- Stands between the underside of a welding transformer and a cross beam, 36.5 mm below, and sets that distance.
- An M10 bolt passes through it from the beam into the transformer, tightened to 25 Nm (about 12.5 kN). An insulating cup under the bolt's head keeps the bolt off the beam; the cup's stem sits in a 13.2 mm hole through the beam and ends 6 mm short of the post.
- The transformer's case has one earth cable of its own; this support must not make a second path to the frame.
- Two posts share the job, 70 mm apart across the gun. The transformer weighs about 30 kg, is also held at its top, and is swung by a robot.
- Damp air.
- Needed: 300 a year.

The post must insulate and at the same time stand a bolt's full clamping force for years. That points to phenolic laminate, which creeps far less than a moulded plastic. It comes as rod, so each post is turned, drilled and parted off.

The outside diameter follows from the pressure. With a 25 mm post and 0.5 mm chamfers, the end face is 24 mm across. At the beam, whose 13.2 mm hole is wider than the post's bore, 316 mm² of it bear, at 12.5 kN / 316 mm² = 40 MPa. An 18 mm post would see about 140 MPa there, too much to leave on laminate for good.

The 11 mm bore lets the bolt pass with 0.5 mm all round, so the bolt needn't touch it. Both ends are square to the bore and the length is 36.5 mm on both posts, or the transformer would be pulled askew. The chamfers keep the laminate's edges from splitting.

The part in CadQuery (millimetres):

```python
"""Transformer post."""

import cadquery as cq

CLEAR = {3: 3.4, 4: 4.5, 5: 5.5, 6: 6.6, 8: 9, 10: 11, 12: 13.5}
LEAD_IN = 0.5
BEAM_Z = -85
TRAFO_Z = 44
TRAFO = (289, 125, 160)
TRAFO_BOTTOM = TRAFO_Z - TRAFO[2] / 2
BEAM_T = 25
BEAM_POST_D = 25


def break_faces(part, size):
    """Chamfers all edges of the lowest and highest face."""
    return part.faces("<Z or >Z").edges().chamfer(size)


def sleeve(outside, bore, length, edge=LEAD_IN):
    part = cq.Workplane("XY").circle(outside / 2).circle(bore / 2).extrude(length)
    if edge:
        part = break_faces(part, edge)
    return part


BEAM_POST_L = TRAFO_BOTTOM - BEAM_Z - BEAM_T / 2


def make_transformer_post():
    return sleeve(BEAM_POST_D, CLEAR[10], BEAM_POST_L)


result = make_transformer_post()
```
